Two of these carry each forearm of a classroom robot, one on either side of the elbow. Datum: the elbow's axis, x down the forearm, y fore and aft.

- Each takes a flanged steel journal, 12 mm across with a 28 or 30 mm flange, held by M2.5 screws at (±9.5, ±5.5). It must sit true to the axis.
- M3 spacers join the pair at x = 48 and 124. The cover's 2.9 mm screws pass at x = 68 and 104.
- Room inside the cover: y = ±23 or so at the plates, where its walls curve in.
- End stop: when a child forces the arm, the joint's clutch slips, and the forearm must then stop at 94°, forward or backward. The upper arm has lugs for that, 18 to 21 mm above the axis, with end faces 7 mm before and behind its middle.
- Worst load on the stop: 30 N at the palm, 205 mm out, shared by both plates.
- 1,200 a year, as light as is sensible.

Everything lies in one plane, so a flat plate cut by laser is enough: 2.66 mm aluminium, 20 mm wide. It widens to a 30 mm disc at the elbow to carry the journal's flange. The 12 mm hole is reamed to centre the journal, and the M2.5 holes are tapped, with about six turns of thread.

The stops are part of the outline. A wing on each edge has a face set 4° off square, so that it lands flat on a lug at 94°. The plate is symmetrical: it stops both ways, and one shape serves both sides of both arms.

The pull gives 30 x 205 = 6,150 N mm. At 19.5 mm from the axis that is 315 N, or about 160 N on each plate. The wing is about 11 mm wide at its root and sees roughly 28 MPa, far below the sheet's yield. Its tip reaches y = 21.5, inside the cover's 23, with about 1.5 mm to spare.

The model, in CadQuery:

```python
"""Forearm plate. It carries the elbow's clutch or trunnion; x runs down the arm. Its wings meet the upper arm's lugs, as far back as forward, so a wrenched forearm yields both ways."""

import math
import cadquery as cq

OVERRUN = 4
ELBOW_RANGE = (0, 90)
CLEAR = {2: 2.4, 2.5: 2.9, 3: 3.4, 4: 4.5, 5: 5.5, 6: 6.6, 8: 9}
JOURNAL = (12, 7.5)
SAVER = (30, 6)
JOURNAL_SCREWS = [(x, y) for x in (-9.5, 9.5) for y in (-5.5, 5.5)]
ELBOW_LUG, ELBOW_LUG_Z = (4, 7), (18, 21)  # under the forearm's cheeks: so proud of the upper arm, so long in each cover, and so far over the elbow
FOREARM_PLATE_W, FOREARM_PLATE_T, WING_W, WING_FOOT = 20, 2.66, 6, 19
FOREARM_SPACERS = (-48, -124)
FOREARM_BOSSES = (-68, -104)


def on_stop(z, back=0):
    x, a = ELBOW_LUG[1] + back, math.radians(90 - ELBOW_RANGE[1] - OVERRUN)
    return x * math.cos(a) - z * math.sin(a), x * math.sin(a) + z * math.cos(a)


tip = ELBOW_LUG_Z[1] + 1
wing = [on_stop(FOREARM_PLATE_W / 2), on_stop(tip), on_stop(tip, WING_W), (WING_FOOT, FOREARM_PLATE_W / 2)]
back_corner = wing[2]

wings = (
    cq.Workplane("XY")
    .polyline([(x, -y) for x, y in wing] + wing[::-1])
    .close()
    .extrude(FOREARM_PLATE_T)
)
wings = (
    wings.edges("|Z")
    .filter(lambda e: abs(e.Center().x - back_corner[0]) < 0.1 and abs(abs(e.Center().y) - back_corner[1]) < 0.1)
    .fillet(3)
)
wings = wings.edges("|Z").edges(">Y or <Y").fillet(1)

plate = (
    cq.Workplane("XY")
    .center(-FOREARM_SPACERS[1] / 2, 0)
    .slot2D(-FOREARM_SPACERS[1] + FOREARM_PLATE_W, FOREARM_PLATE_W)
    .extrude(FOREARM_PLATE_T)
    .union(cq.Workplane("XY").circle(SAVER[0] / 2).extrude(FOREARM_PLATE_T))
    .union(wings)
)
# the wings' roots
plate = (
    plate.edges("|Z")
    .filter(lambda e: 0 < e.Center().x < SAVER[0] and 1 < abs(e.Center().y) < SAVER[0] / 2)
    .fillet(1.5)
)

result = (
    plate.faces(">Z")
    .workplane(origin=(0, 0, 0))
    .hole(JOURNAL[0])
    .pushPoints(JOURNAL_SCREWS)
    .hole(2.5)
    .pushPoints([(-z, 0) for z in FOREARM_SPACERS])
    .hole(CLEAR[3])
    .pushPoints([(-z, 0) for z in FOREARM_BOSSES])
    .hole(3.2)
)
```
